At the top of each platform leg, a universal joint hangs from a swivel. This piece is the joint's upper half and the swivel's shaft in one. The yearly need is 300.

Measure from the pivot axis. The cross between the ears is 27.9 mm wide over its washers, and 0.1 mm of end play is wanted. Its 10 mm journals run in closed needle cups, 14 mm in diameter and 10 mm long. The opposite fork is 48 mm across with ears 22 mm wide, whose tips sweep a 25.3 mm radius.

The swivel's lower bearing begins 35 mm above the axis. There are two, 17 × 40 × 12 mm, with 8 mm between them, clamped by an M17 × 1 nut 8.7 mm high.

The leg's force reaches 7,160 N, at up to 50° to the shaft. The joint must bend that far in every direction without the forks touching.

Bending decides the material. At 50° the side force is 5,485 N, acting 41 mm from the middle of the lower bearing: 5,485 × 41 / 482 ≈ 466 MPa in a 17 mm shaft. Along the pivot the same force pushes on one ear alone, 26 mm from its root, and bends it harder: 5,485 × 26 / 270 ≈ 528 MPa. So the fork is cut from 42CrMo4 bar, quenched and tempered to 900 MPa, then nickel plated.

The shaft is turned to 17.01 mm for a light press in the bearings. A 24 mm shoulder, 1 mm high, touches only the inner ring and keeps the fork's back off the housing.

The ears stand 28 mm apart, with inner faces held to ±0.025 mm, because these set the end play. The floor of the gap lies 26 mm from the axis and clears the other fork's tips by 0.7 mm. Behind the eyes the ears narrow from 22 to 17 mm, so the other fork can swing past 50° whichever way the pins point.

Left sharp, two highly stressed corners could crack under repeated load, so both are rounded. The corner between shaft and shoulder has a 0.5 mm radius, which the bearing's 0.6 mm corner clears. Those between the ears and the floor of the gap have 2 mm; they stay 27.8 mm from the joint's centre, 2.5 mm outside the sweep of the other fork's tips.

The model, in CadQuery:

```python
"""Swivel fork, drawn upside down: the pivot axis is x through the origin, the ears point to +z and the shaft to -z."""

import cadquery as cq

LEAD_IN = 0.5  # chamfer round the fork's back; the bearing seat also ends so far short of the upper bearing's top
FORK_D, FORK_GAP = 48, 28  # outside; between the ears
UPPER_THROAT = 26
THROAT_FILLET = 2  # between the ears and the floor of the gap
FORK_BACK = 34
EAR_R, EAR_BEVEL, EAR_LEAD_IN = 11, 3, 1
WAIST, WAIST_AT, WAIST_R = 17, 12, 16  # the upper forks' ears narrow behind the eye, so that the joint bends 68 degrees whichever way its pins point
CUP_D = 14
CUP_LEAD_IN = 1.4
PRESS = 0.02
SWIVEL_GAP = 1
SWIVEL_BEARING = (17, 40, 12)  # 7203, sealed; two back to back
SWIVEL_LAND = 8
SWIVEL_SHOULDER = 24
SWIVEL_THREAD_L = 10.5
SHAFT_TIGHT = 0.01
SHAFT_FILLET = 0.5  # between shaft and shoulder; the bearing's corner is 0.6
SWIVEL_STACK = 2 * SWIVEL_BEARING[2] + SWIVEL_LAND
FINE = 1


def half_section(outline):
    """The section of a round piece from (diameter, z) corners."""
    return cq.Workplane("XZ").polyline([(d / 2, z) for d, z in outline]).close()


def relief(d, pitch):
    """Diameter of the run-out groove behind a male thread."""
    return round(d - 1.5 * pitch, 1)


def shaft_stub():
    d, neck = SWIVEL_BEARING[0], relief(SWIVEL_BEARING[0], FINE)
    seat, end, tip = d + SHAFT_TIGHT, SWIVEL_GAP + SWIVEL_STACK - LEAD_IN, SWIVEL_GAP + SWIVEL_STACK + SWIVEL_THREAD_L
    return [(d - 2 * FINE, tip), (d, tip - FINE), (d, end + 2 * FINE), (neck, end + 2 * FINE), (neck, end), (seat, end), (seat, SWIVEL_GAP),
            (SWIVEL_SHOULDER, SWIVEL_GAP), (SWIVEL_SHOULDER, 0)]


def fork_outline(stub):
    return [*[(d, -FORK_BACK - z) for d, z in stub], (FORK_D - 2 * LEAD_IN, -FORK_BACK), (FORK_D, LEAD_IN - FORK_BACK), (FORK_D, EAR_R - EAR_BEVEL), (FORK_D - 2 * EAR_BEVEL, EAR_R)]


stub = shaft_stub()
throat = UPPER_THROAT

outline, seat = fork_outline(stub), CUP_D - PRESS
piece = (
    half_section([(0, outline[0][1]), *outline, (0, EAR_R)])
    .revolve(360, (0, 0, 0), (0, 1, 0))
    .edges("%CIRCLE")
    .filter(lambda e: e.radius() < SWIVEL_SHOULDER / 2 - LEAD_IN and abs(e.Center().z + FORK_BACK + SWIVEL_GAP) < 0.01)
    .fillet(SHAFT_FILLET)
)

# all beside the ears and their round tips
beside = (
    cq.Workplane("YZ")
    .moveTo(-FORK_D, -throat)
    .lineTo(-EAR_R, -throat)
    .lineTo(-EAR_R, 0)
    .threePointArc((0, EAR_R), (EAR_R, 0))
    .lineTo(EAR_R, -throat)
    .lineTo(FORK_D, -throat)
    .lineTo(FORK_D, FORK_D)
    .lineTo(-FORK_D, FORK_D)
    .close()
    .extrude(FORK_D, both=True)
)

# the ears of the other fork swing in here
waist = (
    cq.Workplane("YZ", origin=(0, 0, -WAIST_AT))
    .rarray(WAIST + 2 * WAIST_R, 1, 2, 1)
    .circle(WAIST_R)
    .extrude(FORK_D, both=True)
    .intersect(cq.Workplane("XY").box(2 * FORK_D, 2 * FORK_D, 2 * throat))
)

# the gap, with a lead-in for the washers and their seals
gap = [(FORK_GAP / 2, -throat), (FORK_GAP / 2, EAR_R - EAR_LEAD_IN), (FORK_GAP / 2 + 2 * EAR_LEAD_IN, EAR_R + EAR_LEAD_IN)]
opening = (
    cq.Workplane("XZ")
    .polyline([*gap, *[(-x, z) for x, z in gap[::-1]]])
    .close()
    .extrude(FORK_D, both=True)
    .edges("|Y")
    .edges("<Z")
    .fillet(THROAT_FILLET)
)

# the eyes, with lead-ins of the needle cups
eye = [(FORK_D / 2 - CUP_LEAD_IN, seat / 2), (FORK_D / 2, seat / 2 + CUP_LEAD_IN), (FORK_D, seat / 2 + CUP_LEAD_IN), (FORK_D, 0)]
eyes = (
    cq.Workplane("XY")
    .polyline([*eye, *[(-x, r) for x, r in eye[::-1]]])
    .close()
    .revolve(360, (0, 0, 0), (1, 0, 0))
)

result = piece.cut(beside).cut(waist).cut(opening).cut(eyes)
```
